On the flat of a cryogenic strut, a Ø2 mm soft-jacketed cable ends at a small terminal board, and this plate must grip the cable and cover the board. In the flat's own axes, with y up the strut, the cable leaves from (0.5, 0.7) toward 225° in a round groove whose floor is 0.4 mm below the flat; the board is 3 × 3 × 0.4 mm with 0.5 mm corners, centred at (2.1, 3), with solder joints up to 0.9 mm above the flat, and its leads emerge at (−0.25, 3.9). The flat ends at y = 4.6; above that, the strut's housing has a recess of the plate's outline, with 0.1 mm of play all round. There are M2 threads at (−2.7, 1.85) and (2.7, −1.85) for Ø3.8 heads, the first also holding a toothed 0.3 mm earth tag of Ø3.2 that needs firm contact, and whose tail, 1 mm wide, reaches 3.1 mm from the screw's centre at 10°; the strut works in vacuum at 4 K, and 120 plates are needed a year.

The cable sets the section. A round groove in the plate, with its axis 0.4 mm above the flat, has its roof at 1.4 mm. With the 0.4 mm groove opposite, that leaves 1.8 mm for a 2 mm cable, so the jacket is squeezed by 0.2 mm and takes the pull before the solder does.

The plate is 2 mm thick, which keeps 0.6 mm over the groove and over the 1.4 mm pocket for the board and leads. The thinnest metal is 0.19 mm, at one spot between the groove and the first screw's scallop. Under the first screw a recess 0.26 mm deep pinches the 0.3 mm tag for sure contact. Milling's usual ±0.05 mm could turn that 0.04 mm of pinch into 0.01 mm of play, so the recess's depth is limited to 0.24–0.28 mm, which keeps a pinch of 0.02–0.06 mm. Both screw heads sit in scallops that are open to the edge, on 1 mm of metal, or 0.74 mm over the tag.

It is milled from titanium grade 2. A cable groove that stayed round below its axis would narrow from 2 mm to 1.83 mm at the underside, which a ball-nose cutter can't leave, so the groove's sides run straight down from the axis, 2 mm apart. The squeeze stays 0.2 mm. The outline is an irregular polygon, 8.8 mm wide, with 0.7 mm corners and a rounded tip above the board.

The model, in CadQuery:

```python
"""Side plate."""

import math
import cadquery as cq

EDGE = 0.2
M2_CLEAR = 2.2
CABLE_D = 2
PLATE_T = 2
PLATE_WEB = 1
PLATE_CORNER = 0.7
PLATE_PLAY = 0.1
PLATE_OUTLINE = [(0.2, 7.2), (-3, 5), (-4.4, 2.8), (-4.4, -0.8), (-2.8, -4.8), (4.4, -4.8), (4.4, 4.6)]
PLATE_SCREWS, PLATE_SCALLOP = [(-2.7, 1.85), (2.7, -1.85)], 4.1
GROOVE_END, GROOVE_ANGLE, GROOVE_L, GROOVE_Z = (0.5, 0.7), 225, 8, 0.4  # the cable's way
BOARD_AT = (2.1, 3)
BOARD_POCKET_X, BOARD_POCKET, BOARD_POCKET_DEPTH, BOARD_POCKET_CORNER = 1.75, (4.1, 3.4), 1.4, 0.8
LEAD_HOLE_AT = (-0.25, 3.9)
GROMMET_ROOM = 1.55
# The tag's recess is held to 0.24 to 0.28 deep, so that the tag is always pinched.
TAG_D, TAG_T, TAG_TAIL, TAG_TAIL_W, TAG_TURN, TAG_PINCH = 3.2, 0.3, 2.6, 1, 10, 0.04  # the earth tag, under the plate


def polar(radius, angle, z=0.0):
    return cq.Vector(radius * math.cos(math.radians(angle)), radius * math.sin(math.radians(angle)), z)


def scallops():
    """Room for the side plate's screw heads, open to its edges."""
    room = cq.Workplane("XY", origin=(0, 0, PLATE_WEB))
    return room.pushPoints([(1.5 * x, y) for x, y in PLATE_SCREWS]).slot2D(
        abs(PLATE_SCREWS[0][0]) + PLATE_SCALLOP, PLATE_SCALLOP
    ).extrude(PLATE_T)


def board_pocket():
    lead_x = BOARD_AT[0] / 2
    lead_slot = (
        cq.Workplane("XY", origin=(lead_x, LEAD_HOLE_AT[1], 0))
        .slot2D(2 * (lead_x - LEAD_HOLE_AT[0]) + GROMMET_ROOM, GROMMET_ROOM)
        .extrude(BOARD_POCKET_DEPTH)
    )
    return (
        cq.Workplane("XY", origin=(BOARD_POCKET_X, BOARD_AT[1], 0))
        .rect(*BOARD_POCKET)
        .extrude(BOARD_POCKET_DEPTH)
        .edges("|Z")
        .fillet(BOARD_POCKET_CORNER)
        .union(lead_slot)
    )


def tag_recess():
    """Room for the earth tag under the side plate, open to its edge."""
    depth = TAG_T - TAG_PINCH
    width = TAG_D + PLATE_PLAY
    tail_width = TAG_TAIL_W + PLATE_PLAY
    middle = polar(TAG_TAIL / 2, TAG_TURN)
    # with the tail toward the terminal board
    tail = (
        cq.Workplane("XY")
        .center(middle.x, middle.y)
        .slot2D(TAG_TAIL + tail_width, tail_width, TAG_TURN)
        .extrude(depth)
    )
    recess = cq.Workplane("XY").center(-TAG_D / 4, 0).slot2D(TAG_D / 2 + width, width).extrude(depth)
    return recess.union(tail).translate((*PLATE_SCREWS[0], 0))


def cable_groove(z):
    """One of the two round grooves between which the side plate and the housing squeeze the cable, in the plate's frame."""
    along = cq.Plane(origin=(*GROOVE_END, z), xDir=(0, 0, -1), normal=polar(1, GROOVE_ANGLE))
    end = cq.Workplane(along).sphere(CABLE_D / 2)
    return cq.Workplane(along).circle(CABLE_D / 2).extrude(GROOVE_L).union(end)


def groove_mouth():
    """The plate's groove below the cable's axis, straight-sided as a ball-nose cutter leaves it."""
    middle = cq.Vector(*GROOVE_END) + polar(GROOVE_L / 2, GROOVE_ANGLE)
    return (
        cq.Workplane("XY")
        .center(middle.x, middle.y)
        .slot2D(GROOVE_L + CABLE_D, CABLE_D, GROOVE_ANGLE)
        .extrude(GROOVE_Z)
    )


plate_outline = cq.Sketch().polygon(PLATE_OUTLINE + PLATE_OUTLINE[:1]).vertices().fillet(PLATE_CORNER)
screw_holes = cq.Workplane("XY").pushPoints(PLATE_SCREWS).circle(M2_CLEAR / 2).extrude(PLATE_T)

plate = (
    cq.Workplane("XY")
    .placeSketch(plate_outline)
    .extrude(PLATE_T)
    .faces(">Z")
    .edges()
    .chamfer(EDGE)
    .cut(scallops())
    .cut(screw_holes)
    .cut(cable_groove(GROOVE_Z))
    .cut(board_pocket())
    .cut(groove_mouth())
    .cut(tag_recess())
)

result = plate
```
